A zinc lever swings 55° on the plastic front of a drive tray, and this part is its axle. Heights are from the middle of the joint, along the axis.

- The lever's two cheeks lie at 10.2 to 13.6 mm above and below the middle, with 3.0 mm holes.
- The upper cheek has a counterbore 3.7 wide and 0.7 deep; the lower one a 90° countersink, 3.7 wide at the surface.
- Between the cheeks are two plastic lugs, from 5.9 to 9.9 each side, with 3.1 mm holes.
- A coil spring with a 3.9 mm bore sits around the axle between the lugs.
- A hard pull on the lever puts 340 N on each lug.
- It goes in from above, must never work loose, and may not stand out of the lever.
- Indoor air; 500,000 a year.

The axle must be inserted from one side and then locked for good, so it gets a head at one end and is staked at the other. C10C steel suits both operations; at 500,000 a year it is cold headed, then zinc plated. The wire is drawn hard, as for nails, to a yield point of at least 650 MPa and not annealed afterwards, because a hard pull bends the pin; both ends spread little enough to be formed from it.

The shank is 2.9 mm: 0.1 mm play in the lever, 0.2 in the lugs and 1 mm inside the spring. Shear is light: 340 N on 6.6 mm², or 51 MPa. Bending decides. Cheek and lug are only 0.3 mm apart, but the pin is loose in both and bears over their thickness. From the middle of the lug to the middle of the cheek is 4 mm, so 340 N makes 1,360 N·mm, or about 570 MPa in the shank. Soft C10C yields below 300 MPa and would take a set; the hard-drawn wire leaves a factor of 1.1. Against the 4 mm lug the pressure is 29 MPa.

The head is 3.4 mm wide and 0.7 high and fills the counterbore's depth. The tail is spread into the countersink to 3.7 mm. Both ends finish flush with the cheeks, 27.2 mm apart. Neither end is large, but they only stop the pin from sliding out; the pull acts across it.

The model, in CadQuery:

```python
"""Pin."""

import cadquery as cq

HEAD_Z = 13.6
PIN_D = 2.9
PIN_HEAD_D = 3.4
PIN_HEAD_H = 0.7
PIN_SET_D = 3.7
PIN_POINT = 0.5


def pin_profile(staked):
    """Half section (r, z); the pointed tail is staked into the lower cheek's countersink."""
    r, sink = PIN_D / 2, (PIN_SET_D - PIN_D) / 2
    end = -HEAD_Z - (sink**2 * (r + sink / 3) + PIN_POINT**2 * (r - PIN_POINT / 3)) / r**2
    tail = [(r, sink - HEAD_Z), (r + sink, -HEAD_Z), (0, -HEAD_Z)] if staked else [(r, end + PIN_POINT), (r - PIN_POINT, end), (0, end)]
    return [(0, HEAD_Z - 0.25), (0.6, HEAD_Z), (PIN_HEAD_D / 2 - 0.2, HEAD_Z), (PIN_HEAD_D / 2, HEAD_Z - 0.2),
            (PIN_HEAD_D / 2, HEAD_Z - PIN_HEAD_H), (r, HEAD_Z - PIN_HEAD_H), *tail]


staked = True

pin = (
    cq.Workplane("XZ")
    .polyline(pin_profile(staked))
    .close()
    .revolve(360, (0, 0, 0), (0, 1, 0))
)

result = pin
```
